Pots on a gas hob stand on this piece, which spans two burners, one behind the other. Each hob uses two, the second turned half round, so 8,000 a year.

Datum: midway between the burner centres, which are at y = ±132; z = 0 on the rim of the tray below. Free room is x = -137 to 152.5 and y = ±275. Up to z = 4, the tray's upturned lip and its seal fill the outer 3 mm of it at x = 152.5 and y = ±275. The rim is flat for y = ±253 to ±270. Screw heads 9 mm across and 4.3 mm high stand on it at x = -75 and 142, y = ±264.5. If the piece is put back the wrong way round in its place, they are at x = 90 and -127 instead. Bought silicone feet, 5 mm high with 5 mm pegs 6 mm long, go between piece and rim.

Pots stand at z = 51. The largest burner cap is 140 mm across with its top at z = 2. Bases from 120 mm up must stand safely, with 300 N in all, possibly on one point. Expect direct flame, boiled-over food and the sink.

Direct flame and heavy pots suit enamelled grey iron, cast in green sand with a core that hollows the underside. Outer walls have 1.2 degrees of draft and fingers 2. Enamel draws thin on a sharp edge and chips, so the fingers' top edges and the frame's bottom edges are cast with a radius of 1.5 mm. The fingers' undersides and outer ends and the frame's top edges are cast sharp, as the model shows them, and are ground to 1.5 mm before enamelling. The undersides need grinding anyway, as mould and core meet there and leave flash; the rest is extra work on all 8,000 castings a year.

A frame 285 x 544 mm and 20 mm high carries the fingers. Over each burner four straight ones end about 88 mm from the centre, for large pans. Four cranked ones reach in to about 44 mm, so a 120 mm base, 60 mm in radius, laps them well.

Each finger is 15 mm deep at its root and thins to 6 mm at the tip, where the flame needs room. With all 300 N on one long tip, the root, 14 mm wide with rounded edges, sees 300 x 93 / 512 mm³ = 54 MPa in bending. The cross bar behind it is twisted, to an estimated 80 to 100 MPa. Grey iron breaks near 200.

The holes for the feet are at x = -110 and 125, y = ±264.5. Those spots clear the screw heads either way round.

The model, in FreeCAD:

```python
"""Side grate. z = 0 is the underside of the frame, 5 mm above the rim of the tray."""

from math import cos, degrees, pi, radians, tan
import FreeCAD as App
import Part
from FreeCAD import Vector

BURNER_Y = 132
GRATE_L, GRATE_H, FRAME_H, GRATE_DRAFT, FRAME_DRAFT = 544, 46, 20, 2, 1.2
SIDE_GRATE_W = 285
RAIL_W = 15
WINDOW = 120
BEVEL = 6
FINGER_W = 17
CROSS_W = 13
TIP_W = 10
FINGER_H = 15
TIP_H = 6
KNEE, LONG_TIP, SHORT_TIP = 84, 42, 86  # from the burner's centre
FOOT_PEG = 5
FOOT_DEPTH = 7
FOOT_Y = (GRATE_L - RAIL_W) / 2
SIDE_FEET = (-110, 125)
UP = Vector(0, 0, 1)


def slope(angle):
    return tan(radians(angle))


def outline(*points):
    """The closed anticlockwise outline through the points, which may run either way round."""
    p = [Vector(*q) for q in points]
    anticlockwise = sum(a.cross(b).z for a, b in zip(p, p[1:] + p[:1])) > 0
    p = p if anticlockwise else p[::-1]
    return p + p[:1]


def bar(a, b, root, tip):
    """Plan of a finger from a to b."""
    a, b = Vector(*a), Vector(*b)
    n = (b - a).normalize().cross(Vector(0, 0, 0.5))
    return outline(a + n * root, b + n * tip, b - n * tip, a - n * root)


def rectangle(x, z, length, width):
    """Outline of a rectangle centred at x, at height z."""
    u, v = length / 2, width / 2
    return outline((x - u, -v, z), (x + u, -v, z), (x + u, v, z), (x - u, v, z))


def drafted_block(plan, radius, height, draft):
    """A drafted block on the floor from an outline, whose corners are rounded."""
    inset = height * slope(draft)
    normals = [UP.cross(b - a).normalize() for a, b in zip(plan, plan[1:])]  # these point inward
    low, high, faces = [], [], []
    for p, m, n in zip(plan, normals[-1:] + normals[:-1], normals):
        r = radius if m.cross(n).z > 0 else -radius  # negative in inside corners
        centre = p + (m + n) * (r / (1 + m.dot(n)))
        directions = (m, (m + n).normalize(), n)
        low.append([centre - d * r for d in directions])
        high.append([centre + UP * height - d * (r - inset) for d in directions])
        side = Part.makeLine(low[-1][0], high[-1][0])
        faces.append(side.revolve(centre, Vector(0, 0, r), degrees(m.getAngle(n))))

    # flat sides between the corners
    for i in range(len(low)):
        a, b, c, d = low[i - 1][2], low[i][0], high[i][0], high[i - 1][2]
        faces.append(Part.Face(Part.makePolygon([a, b, c, d, a])))

    # floor and top
    for corners in (low, high):
        edges = []
        for corner, following in zip(corners, corners[1:] + corners[:1]):
            edges.append(Part.Arc(*corner).toShape())
            edges.append(Part.makeLine(corner[2], following[0]))
        faces.append(Part.Face(Part.Wire(edges)))
    return Part.Solid(Part.Shell(faces))


def rounded_block(length, width, radius, height, draft):
    """A drafted block on the floor with rounded corners."""
    return drafted_block(rectangle(0, 0, length, width), radius, height, draft)


def fillet_face(shape, z, radius):
    """Round all edges of the flat faces at height z."""
    edges = [e for f in shape.Faces if abs(f.CenterOfMass.z - z) < 0.01 for e in f.Edges]
    return shape.makeFillet(radius, edges)


def frustum(z0, x0, size0, z1, x1, size1):
    """A loft between two rectangles centred at x0 and x1."""
    sections = [
        Part.makePolygon(rectangle(x0, z0, *size0)),
        Part.makePolygon(rectangle(x1, z1, *size1)),
    ]
    return Part.makeLoft(sections, True, True)


def grate_block(x0, x1, window, plan):
    """A frame from x0 to x1 with a bevelled window, and fingers of the plan's outlines that are still solid to the floor."""
    length, wide = GRATE_L - 2 * RAIL_W, x1 - window - RAIL_W  # the outer rail is wider by so much
    slabs = [Part.Face(Part.makePolygon(p)).extrude(UP) for p in plan]
    joined = slabs[0].multiFuse(slabs[1:]).removeSplitter()
    fingers = []
    for face in joined.Faces:
        if face.CenterOfMass.z < 0.01:
            points = outline(*[v.Point for v in face.OuterWire.OrderedVertexes])
            finger = drafted_block(points, 4, GRATE_H, GRATE_DRAFT)
            fingers.append(fillet_face(finger, GRATE_H, 1.5))
    frame = Part.makeBox(
        2 * SIDE_GRATE_W, GRATE_L + 100, FRAME_H, Vector(-SIDE_GRATE_W, -GRATE_L / 2 - 50, 0)
    ).cut(
        frustum(
            FRAME_H - BEVEL, 0, (2 * window - 4, length - 4),
            FRAME_H, wide / 4, (2 * (window + BEVEL) + wide / 2, length + 2),
        )
    )
    frame_edges = Part.makeCompound(frame.Edges)

    def at_finger_root(edge):
        """Whether the edge is one where a finger meets the frame."""
        middle = Part.Vertex(edge.discretize(3)[1])
        return edge.CenterOfMass.z < FRAME_H + 0.01 and frame_edges.distToShape(middle)[0] > 0.01

    body = frame.multiFuse(fingers).removeSplitter()
    body = body.makeFillet(2.5, [e for e in body.Edges if at_finger_root(e)])
    envelope = rounded_block(x1 - x0, GRATE_L, 3, GRATE_H + 1, FRAME_DRAFT)
    return body.common(envelope.translated(Vector((x0 + x1) / 2, 0, 0)))


def grate_room(window, height):
    room = rounded_block(2 * window + 1, GRATE_L - 2 * RAIL_W + 1, 5, height, GRATE_DRAFT)
    return fillet_face(room, height, 2.5)


def side_grate_block():
    """Four straight and four cranked fingers point at each burner."""
    x0, end, tip = -WINDOW - RAIL_W, GRATE_L / 2 + 15, LONG_TIP * cos(pi / 4)
    x1, half, mitre, point = x0 + SIDE_GRATE_W, FINGER_W / 2, FINGER_W / 2 * slope(22.5), TIP_W / 2 * cos(pi / 4)
    plan = [bar((x0 - 15, 0), (x1 + 15, 0), CROSS_W, CROSS_W)]
    for j in (-1, 1):
        plan.append(bar((0, 0), (0, j * (BURNER_Y - SHORT_TIP)), FINGER_W - 2, TIP_W))
        plan.append(bar((0, j * end), (0, j * (BURNER_Y + SHORT_TIP)), FINGER_W + 1, CROSS_W))
        for k, x in ((-1, x0 - 15), (1, x1 + 15)):
            plan.append(bar((x, j * BURNER_Y), (k * SHORT_TIP, j * BURNER_Y), CROSS_W + 1, TIP_W))
            for m, root in ((-1, BURNER_Y), (1, end - BURNER_Y)):
                cranked = [(KNEE + half, root), (KNEE + half, KNEE - mitre), (tip + point, tip - point),
                           (tip - point, tip + point), (KNEE - half, KNEE + mitre), (KNEE - half, root)]
                plan.append(outline(*[(k * u, j * (BURNER_Y + m * v)) for u, v in cranked]))
    return grate_block(x0, x1, WINDOW, plan)


def side_grate_room():
    """Wedges on the room's roof make each finger thinner toward its tip."""
    under = GRATE_H - FINGER_H
    wedges = []
    for tip, root, turn in ((SHORT_TIP, WINDOW - 5, 0), (LONG_TIP, WINDOW - 12, 45)):
        low = root - tip + FINGER_H / 2
        high = 1 + TIP_H / 2
        wedge = frustum(
            under, root - low / 2, (low, FINGER_W + 6),
            GRATE_H - TIP_H, tip + 1 - high / 2, (high, FINGER_W),
        )
        for y in (-BURNER_Y, BURNER_Y):
            for k in range(4):
                wedges.append(wedge.rotated(Vector(0, 0, 0), UP, turn + 90 * k).translated(Vector(0, y, 0)))
    return grate_room(WINDOW, under).multiFuse(wedges)


block = side_grate_block()
room = side_grate_room()
feet = SIDE_FEET

# holes for the feet
foot_holes = [
    Part.makeCylinder(FOOT_PEG / 2, FOOT_DEPTH, Vector(x, y, 0))
    for x in feet for y in (-FOOT_Y, FOOT_Y)
]

# Enamel chips off sharp edges, so the frame's bottom ones are rounded. The fingers' undersides and outer ends
# and the frame's top edges are shown as cast, and are ground to 1.5 mm before enamelling.
rounded = fillet_face(block.cut(room), 0, 1.5)

result = rounded.cut(foot_holes)
Part.show(result)
```
